This ring holds the air cap on the front of a spray gun. Painters undo it by hand, in gloves, to clean the cap or turn it. Distances are in mm forward from the body's flat face.

1. It screws onto a brass baffle with an M37 × 1 male thread from 1.2 to 9, and must tighten on the cap, never on the body.
2. The cap has a 33.8 flange from 16 to 18 and is 28 across in front of it. A washer 33.4 × 28.8 × 1 lies on the flange's front.
3. A 1.2 spring-wire clip, 35 across when seated, sits behind the flange so that the cap comes off with the ring.
4. A soft seal on the baffle has a lip 34.5 across at 13.6. It must slide in unharmed and seal against the ring.
5. Air at 7 bar pushes the cap forward with up to 630 N.
6. The gun should be light. Yearly need 10,000.

Low weight and a hand-sized grip point to aluminium, at a third of brass's density. The ring is turned, fluted and black anodised.

From the back, the bore holds the M37 × 1 thread, then a cone from 36 down to 34.2 mm that leads the soft seal's lip in and squeezes it. A groove 35 mm across and 1.3 mm wide takes the clip. The lip at the front starts at 19 mm, where the washer ends, is 2.5 mm thick and leaves 0.2 mm round the cap. The back edge stops 0.5 mm short of the body, so the ring tightens on the cap.

Outside it is 43 mm at its widest, with 16 flutes from a 5 mm cutter for gloved fingers. The flutes leave 1.4 mm of wall over the thread. The air's 630 N pulls that section with only about 4 MPa.

The model, in CadQuery:

```python
"""Cap ring."""

import cadquery as cq

CAP_FLANGE = 18
RING_BACK, RING_FRONT, RING_THREAD, CLIP_GROOVE = 0.5, 21.5, (37, 1, 0.5, 10), (35, 14.3, 1.3)
RING = [(39.7, RING_BACK), (40.5, 0.9), (40.5, 5), (43, 6), (40.4, 15.5), (38.4, 16), (38.4, 19.5), (37.4, 20.8), (35, RING_FRONT)]
SLIP_T = 1
RING_LIP = CAP_FLANGE + SLIP_T
RING_BORE = [(38, RING_BACK), (36, 1.5), (36, 11), (34.2, 12.6), (34.2, RING_LIP), (29, RING_LIP), (28.4, RING_LIP + 0.3), (28.4, RING_FRONT)]
RING_FLUTES = (16, 5, 39.8, 5, 16)


def spin(profile):
    """Revolves a profile, closed along its axis."""
    points = [(0, profile[0][1]), *[(d / 2, z) for d, z in profile], (0, profile[-1][1])]
    return cq.Workplane("XZ").polyline(points).close().revolve(360, (0, 0, 0), (0, 1, 0))


def flutes(count, cutter, root, low, high):
    return (
        cq.Workplane("XY", origin=(0, 0, low))
        .polarArray((root + cutter) / 2, 0, 360, count)
        .circle(cutter / 2)
        .extrude(high - low)
    )


ring = spin(RING).cut(spin(RING_BORE))
for d, low, high in ((RING_THREAD[0], *RING_THREAD[2:]), (*CLIP_GROOVE[:2], sum(CLIP_GROOVE[1:]))):
    ring = ring.cut(cq.Workplane("XY", origin=(0, 0, low)).circle(d / 2).extrude(high - low))

result = ring.cut(flutes(*RING_FLUTES))
```
